One half of the housing over a robot's turret; the other half meets it at the middle plane. Datum: turning axis and floor; x to the rear, y from the middle plane, z up, in mm.

- It covers drives and frame from z 790 up. They reach from x -380 to 345, out to y 280 and, but for the fixing points, up to z 1,660.
- Arm links sweep through the top, within y 105, down to z 1,320 in front and 1,370 behind. On this side a rod with cables also sweeps, out to y 165, down to z 1,500 in front and 1,590 behind.
- M6 threads: on top at z 1,684, y 219, x 5 and 45; in front at y 110, at x -358, z 895 and x -372, z 933.
- A 10 mm peg at x 245, z 885, out to y 245, steadies the rear corner. It enters a separate ABS lug that is glued inside the shell.
- It goes on from the side, and one person takes it off for service. Cardboard dust, 5 to 40 °C. 80 a year.

At 80 a year, a vacuum-formed shell needs one simple tool, where an injection mould of this size would never pay. I form it from ABS with a 5 mm wall, in a hollow tool, so the outer face is the one that the tool defines.

The shape follows from that. All walls that run in the pulling direction have 1° of draft, and the outer edges are rounded to 14 mm so that the sheet isn't thinned at a sharp corner. Flat facets rise to a raised side face at y 340, which stiffens the large wall and clears the drives.

A slot is routed over the top, 130 mm from the middle plane, down to z 1,300 in front and 1,349 behind. Higher up it widens to 185 mm for the rod and its cables. Behind, this wider step ends at z 1,580, which is 10 mm below their sweep. With an edge at z 1,600, the air hose runs about 3 mm into it at the rear end of the rod's travel. Four 8 mm holes take the M6 screws with some play. The edge stops 0.5 mm short of the middle plane, so the halves don't press on each other.

The part in build123d (millimetres):

```python
"""Near shell. The origin is the brief's, but here y is up and z points out from the middle plane."""

import functools
import math
from typing import NamedTuple
from build123d import *

UP = (0, 0, 1)
BASE = (Align.CENTER, Align.CENTER, Align.MIN)
REAMING_STOCK = 0.3
BED_Y = 110
BED_T = 30
COLUMN_W = 50
COLUMN_Y = 200
HORN_SCREW_Z = (895, 933)
SIDE_FRAME_T = 12
SIDE_FRAME_SCREWS = (5, 45)
BAND = [(320, 790), (435, 995), (435, 1217), (332, 1688), (-41, 1688), (-403, 1287), (-403, 1007), (-320, 790)]
BOSS_FACE = [(348, 1010), (348, 1210), (279, 1525), (22, 1525), (-212, 1265), (-212, 1010)]
BAND_HALF, HOUSING_HALF, SHELL_R, SHELL_SEAM = 280, 340, 14, 0.5
SHELL_WALL, SHELL_DRAFT = 5, 1
SLOT_HALF, SLOT_REAR_Z, ROD_SLOT_HALF, ROD_SLOT_REAR_Z, SLOT_R = 130, 1349, 185, 1580, 6
SLOT_FRONT_Z, ROD_SLOT_FRONT_Z = 1300, 1440


class Bore(NamedTuple):
    """A drilled hole. depth: of the thread if it is tapped, else of the full diameter."""
    at: tuple
    along: tuple
    d: float
    depth: float
    kind: str = "plain"
    blind: bool = False
    pitch: float = 0
    sink: float = 0
    head: tuple = ()


def core_depth(hole):
    """How deep a blind hole is drilled under its thread or its reamed length."""
    return hole.depth + (0.5 if hole.kind == "reamed" else 3 * hole.pitch)


def core_size(hole):
    return round(hole.d - (REAMING_STOCK if hole.kind == "reamed" else hole.pitch) + 0.001, 1)


def drill(holes):
    """Cuts the holes into the part that is being built, one pattern for each size."""
    for size in dict.fromkeys(h[2:] for h in holes):
        same = [h for h in holes if h[2:] == size]
        hole, mouths = same[0], [Plane(h.at, z_dir=h.along).location for h in same]
        with Locations(*mouths):
            Cylinder(hole.d / 2, hole.depth, align=BASE, mode=Mode.SUBTRACT)
            if hole.sink:
                Cone(hole.sink / 2, hole.d / 2, (hole.sink - hole.d) / 2, align=BASE, mode=Mode.SUBTRACT)
            if hole.head:
                Cylinder(hole.head[0] / 2, hole.head[1], align=BASE, mode=Mode.SUBTRACT)
            if hole.blind and hole.kind != "bored":
                r = core_size(hole) / 2
                Cylinder(r, core_depth(hole), align=BASE, mode=Mode.SUBTRACT)
                with Locations((0, 0, core_depth(hole))):
                    Cone(r, 0, r / math.tan(math.radians(59)), align=BASE, mode=Mode.SUBTRACT)


SIDE_FRAME_Y = COLUMN_Y + COLUMN_W / 2 - SIDE_FRAME_T / 2


def band_wall(k, y):
    """Side k of the housing's band at y from the middle: its outward normal, and its distance from the origin along that."""
    (x0, z0), (x1, z1) = BAND[k], BAND[k + 1]
    normal = Vector(z1 - z0, x0 - x1).normalized()
    return normal, normal.dot(Vector(x0, z0)) + (BAND_HALF - y) * math.tan(math.radians(SHELL_DRAFT))


def under_front(z, y, depth=SHELL_WALL):
    """The point at height z, that deep under the housing's lower front facet."""
    normal, distance = band_wall(6, y)
    return (distance - depth - normal.Y * z) / normal.X, z


FRONT_NORMAL = band_wall(6, 0)[0]
HORN_SCREWS = [under_front(z, BED_Y + BED_T / 2) for z in HORN_SCREW_Z]


def facets(hand):
    """The planes of a half shell, their normals pointing out. hand: 1 near, -1 far."""
    band = [Vector(hand * x, z, BAND_HALF) for x, z in BAND]
    boss = [Vector(hand * x, z, HOUSING_HALF) for x, z in BOSS_FACE]
    planes = [Plane(boss[0], z_dir=UP)]
    for k, corner in enumerate((0, 0, 1, 2, 3, 4, 5, 0)):
        a, b = band[k], band[(k + 1) % len(band)]
        planes.append(Plane(a, z_dir=(b - a).cross(boss[corner] - a) * hand))
        if k < len(band) - 1:
            normal = band_wall(k, 0)[0]
            planes.append(Plane(a, z_dir=(hand * normal.X, normal.Y, math.tan(math.radians(SHELL_DRAFT)))))
    return planes


@functools.cache
def shell_body(hand, depth):
    """The faceted body with rounded edges, that deep under the outer skin; it runs on past the seam and the open bottom."""
    with BuildPart() as body:
        with Locations((0, BAND[0][1] - 80, -20)):
            Box(1000, 1000, 400, align=(Align.CENTER, Align.MIN, Align.MIN))
        for plane in [*facets(hand), Plane((0, BAND[0][1] - 55, 0), z_dir=(0, -20, 1))]:
            split(bisect_by=plane.offset(-SHELL_R), keep=Keep.BOTTOM)
        offset(amount=SHELL_R - depth, kind=Kind.ARC)
    return body.part


def shell_holes(hand):
    lean = math.tan(math.radians(SHELL_DRAFT))
    top = [((hand * x, band_wall(3, SIDE_FRAME_Y)[1], SIDE_FRAME_Y), Vector(0, 1, 0)) for x in SIDE_FRAME_SCREWS]
    out = Vector(hand * FRONT_NORMAL.X, FRONT_NORMAL.Y, 0)
    front = [(tuple(Vector(hand * x, z, BED_Y) + out * (SHELL_WALL + BED_T / 2 * lean)), out) for x, z in HORN_SCREWS]
    return [Bore(tuple(Vector(p) + way), tuple(-way), 8, SHELL_WALL + 2) for p, way in top + front]


def shell_slots(hand):
    """Each step of the slot: its half-width, and the heights at which it ends behind and in front."""
    return [(SLOT_HALF, SLOT_REAR_Z, SLOT_FRONT_Z)] + [(ROD_SLOT_HALF, ROD_SLOT_REAR_Z, ROD_SLOT_FRONT_Z)] * (hand > 0)


hand = 1

with BuildPart() as half:
    add(shell_body(hand, 0))
    add(shell_body(hand, SHELL_WALL), mode=Mode.SUBTRACT)
    with Locations((0, BAND[0][1], SHELL_SEAM)):
        Box(1000, 1000, 400, align=(Align.CENTER, Align.MIN, Align.MIN), mode=Mode.INTERSECT)
    for width, rear, front in shell_slots(hand):
        for way, z in ((hand, rear), (-hand, front)):
            with BuildSketch(Plane.YZ), Locations((z, 0)):
                RectangleRounded(500, 2 * width, SLOT_R, align=(Align.MIN, Align.CENTER))
            extrude(amount=way * 500, mode=Mode.SUBTRACT)
    drill(shell_holes(hand))

result = half.part
```
